- Central body of a three-jaw gear puller. It takes the thrust of a central screw and hands it to three arms at 120°.
- Datums: the screw's axis, and the plane of the three arm pivots. "Front" is toward the work.
- Screw: M14 × 2, 44.5 kN. At the end of its stroke a 20 mm collar comes down on the yoke's rear; the 3 mm of screw next to the collar is plain, 12.7 mm across.
- Arms: each hangs on an 8 mm bolt, 25 mm from the axis and square to the arm's plane, between two links 12 mm apart with 9 mm end radii. Each pulls 14.8 kN toward the front.
- In the usual setting each jaw's tail presses inward with up to about 9 kN, 42.5 mm from the axis and 6 mm behind the pivot plane. Its face runs in toward the axis at 3 to 21° going forward, and must touch nowhere else.
- Oily, damp workshops; gets dropped.
- 20,000 a year.

The yoke is a hub with three lugs, loaded in bending and knocked about, so I make it a 42CrMo4 drop forging, hardened to about 42 HRC and blackened. Cutting it from bar would turn most of the steel into chips.

The die closes along the screw's axis, with 5° of draft. The links need parallel faces, so the lugs' cheeks are milled to 12 mm from 15 mm out, which clears the links' ends by 1 mm.

Each lug is 20 mm deep. At the hub the bending is 14.8 kN × 11 mm over 800 mm³, about 200 MPa. The lug's end slopes 26°, steeper than the tail lies in the usual setting, so there it touches only at the crest, 6 mm behind the pivots.

The 28 mm hub leaves 5.5 to 7 mm of wall round most of the thread, which is about 21 mm long. A relief 15 mm across and 2.5 mm deep at the rear takes the screw's plain neck, so the collar can seat. The cross holes are 8.2 mm, a running fit.

The part in CadQuery (millimetres):

```python
"""Yoke. z = 0 is the forging's parting, 6 mm behind the plane of the arm pivots; +z points to the rear, away from the work."""

from math import radians, tan
import cadquery as cq

DRAFT = 5  # of the forging
PIVOT_HOLE = 8.2  # running fit on an M8 bolt
STOCK = 1  # forged on where the links bear, then milled off
LINK_GAP = 12  # thickness of the lugs, between the links
CHAMFER = 0.5  # at the front mouth of the bore
THREAD_D = 14
ARMS = 3
HUB_D, HUB_FILLET = 28, 6
LUG_END, LUG_CORNER, YOKE_EDGE = 42.5, 4.5, 2.5
LUG_BACK, LUG_FRONT = 3.5, 16.5  # a lug's depth on each side of the parting
LUG_SLOPE = 26  # its end falls away toward the work, so that the jaw's tail bears behind the pivot
NOSE_D, NOSE_TOP_D, NOSE_H, NOSE_EDGE = 25, 19.5, 4.5, 1.5
RELIEF_D, RELIEF_H, RELIEF_ANGLE = 15, 2.5, 118  # takes the screw's neck, so that the collar seats before the thread runs out
PIVOT_R, PIVOT_Z = 25, -6
CHEEK_START, CHEEK_RUNOUT = 15, 5  # the lugs' cheeks are flat from here outward
FORGED_LUG = LINK_GAP + 2 * (STOCK + LUG_FRONT * tan(radians(DRAFT)))  # its width at the parting
YOKE_TOP, YOKE_BOTTOM = LUG_BACK + NOSE_H, -LUG_FRONT


def yoke_forging():
    plans = []
    for z, end_draft in ((-LUG_FRONT, LUG_SLOPE), (0, 0), (LUG_BACK, DRAFT)):
        inset, reach = abs(z) * tan(radians(DRAFT)), LUG_END - abs(z) * tan(radians(end_draft))
        plan = (
            cq.Sketch()
            .circle(HUB_D / 2 - inset)
            .parray(reach / 2, 0, 360, ARMS)
            .rect(reach, FORGED_LUG - 2 * inset)
            .reset()
            .clean()
            .vertices()
            .filter(lambda v: v.Center().Length > HUB_D)
            .fillet(LUG_CORNER - inset)
            .reset()
            .vertices()
            .filter(lambda v: v.Center().Length < HUB_D)
            .fillet(HUB_FILLET + inset)
            .reset()
        )
        plans.append(plan.moved(cq.Location(cq.Vector(0, 0, z))))
    nose_h = NOSE_H + YOKE_EDGE
    nose = cq.Solid.makeCone(NOSE_D / 2, NOSE_TOP_D / 2, nose_h, pnt=cq.Vector(0, 0, YOKE_TOP - nose_h))
    return (
        cq.Workplane("XY")
        .placeSketch(*plans)
        .loft(ruled=True)
        .faces("<Z or >Z")
        .edges()
        .fillet(YOKE_EDGE)
        .union(cq.Workplane(obj=nose))
        .faces(">Z")
        .edges()
        .fillet(NOSE_EDGE)
    )


# a flat cheek on each side of each lug
cheek_x, cheek_y = CHEEK_START + LUG_END / 2, LINK_GAP / 2 + CHEEK_RUNOUT
cheeks = (
    cq.Workplane("XY")
    .pushPoints([(cheek_x, -cheek_y), (cheek_x, cheek_y)])
    .slot2D(LUG_END + 2 * CHEEK_RUNOUT, 2 * CHEEK_RUNOUT)
    .extrude(LUG_FRONT, both=True)
)
pivot = (
    cq.Workplane("XZ", origin=(PIVOT_R, 0, PIVOT_Z))
    .circle(PIVOT_HOLE / 2)
    .extrude(LINK_GAP, both=True)
)

relief_z = YOKE_TOP - RELIEF_H
relief_cone = (RELIEF_D - THREAD_D) / 2 / tan(radians(RELIEF_ANGLE / 2))
bore = (
    cq.Workplane("XZ")
    .polyline([
        (0, YOKE_BOTTOM),
        (THREAD_D / 2 + CHAMFER, YOKE_BOTTOM),
        (THREAD_D / 2, YOKE_BOTTOM + CHAMFER),
        (THREAD_D / 2, relief_z - relief_cone),
        (RELIEF_D / 2, relief_z),  # the countersink runs on upward as the relief
        (RELIEF_D / 2, YOKE_TOP),
        (0, YOKE_TOP),
    ])
    .close()
    .revolve(360, (0, 0, 0), (0, 1, 0))
)

yoke = yoke_forging().cut(bore)
for arm in range(ARMS):
    angle = arm * 360 / ARMS
    yoke = yoke.cut(cheeks.rotate((0, 0, 0), (0, 0, 1), angle))
    yoke = yoke.cut(pivot.rotate((0, 0, 0), (0, 0, 1), angle))

result = yoke
```
